Two gear shafts of a hydraulic pump stand in line, 8 mm apart, and a loose piece between them must carry 287 Nm at peak while each shaft settles in its own bearings. Both shafts have a socket 33 mm deep, so the floors are 74 mm apart. The sockets have involute teeth of module 1, 24 in number, at 25 degrees, with tips at 23 mm and roots at 26.6 mm; the teeth start 4.5 mm from each floor and end in a 60 degree mouth. Both splines distort a little in hardening and must still go together by hand. Leak oil at suction pressure has to flow from one socket to the other. At 3,000 pumps a year, 3,000 pieces are needed.

A short bar with the same teeth from end to end does the job: it can be hobbed in one pass and has no step to raise the stress. It is turned and drilled from 20MnCr5, then hobbed and carburised.

At 73 mm long it is 1 mm shorter than the space between the socket floors, so it never pushes the shafts apart. Its teeth are 0.16 mm thinner than the sockets' gaps, which leaves play after hardening and lets the shafts sit slightly out of line.

About 25 mm engages at each end. If three quarters of the teeth share the load, their flanks see about 35 MPa. The core is 21.5 mm at the tooth roots with a 7 mm bore for the oil, and 287 Nm shears it at about 150 MPa. Chamfers of 2.5 mm reach below the roots and lead the teeth in.

The part in build123d (millimetres):

```python
"""Coupling. Splined from end to end, and drilled for the leak oil. It floats between the floors of the two sockets."""

from math import acos, cos, degrees, pi, radians, tan
from build123d import *

COUPLING_SPLINE, COUPLING_D, COUPLING_FORM_D, COUPLING_L, COUPLING_BORE, COUPLING_CHAMFER = (1, 24, 25), 26, 22.2, 73, 7, 2.5
SOCKET_FORM_D = 26.1
SOCKET_ROOT_D = 26.6
COUPLING_PLAY = 0.16  # outlasts the hardening of both splines


def polar(r, angle):
    return Vector(r, 0).rotate(Axis.Z, angle)


def toothed(module, teeth, angle, thinning, form, corner, tip):
    """Involute teeth, one of them on +x. The flanks run from diameter form to corner, and arcs through root and tip join them."""
    alpha, pitch_d, step = radians(angle), module * teeth, 360 / teeth
    thick, root = module * pi / 2 - thinning, pitch_d - 2.5 * module
    diameters = [form + (corner - form) * (k / 5) ** 1.5 for k in range(6)]
    rolls = [acos(pitch_d * cos(alpha) / d) for d in diameters]
    flank = [(d / 2, degrees(thick / pitch_d + tan(alpha) - alpha - tan(t) + t)) for d, t in zip(diameters, rolls)]
    with BuildSketch() as section:
        with BuildLine():
            for at in (k * step for k in range(teeth)):
                rise, fall = ([polar(r, at + side * a) for r, a in flank] for side in (-1, 1))
                Spline(*rise)
                ThreePointArc(rise[-1], polar(tip / 2, at), fall[-1])
                Spline(*fall)
                ThreePointArc(fall[0], polar(root / 2, at + step / 2), rise[0].rotate(Axis.Z, step))
        make_face()
    return section.sketch


def coupling_section(play=0):
    return toothed(*COUPLING_SPLINE, play, COUPLING_FORM_D, SOCKET_FORM_D, SOCKET_ROOT_D)


with BuildPart() as coupling:
    Cylinder(COUPLING_D / 2, COUPLING_L)
    chamfer(coupling.edges().filter_by(GeomType.CIRCLE), COUPLING_CHAMFER)
    extrude(coupling_section(COUPLING_PLAY), COUPLING_L, both=True, mode=Mode.INTERSECT)
    Hole(COUPLING_BORE / 2)

result = coupling.part
```
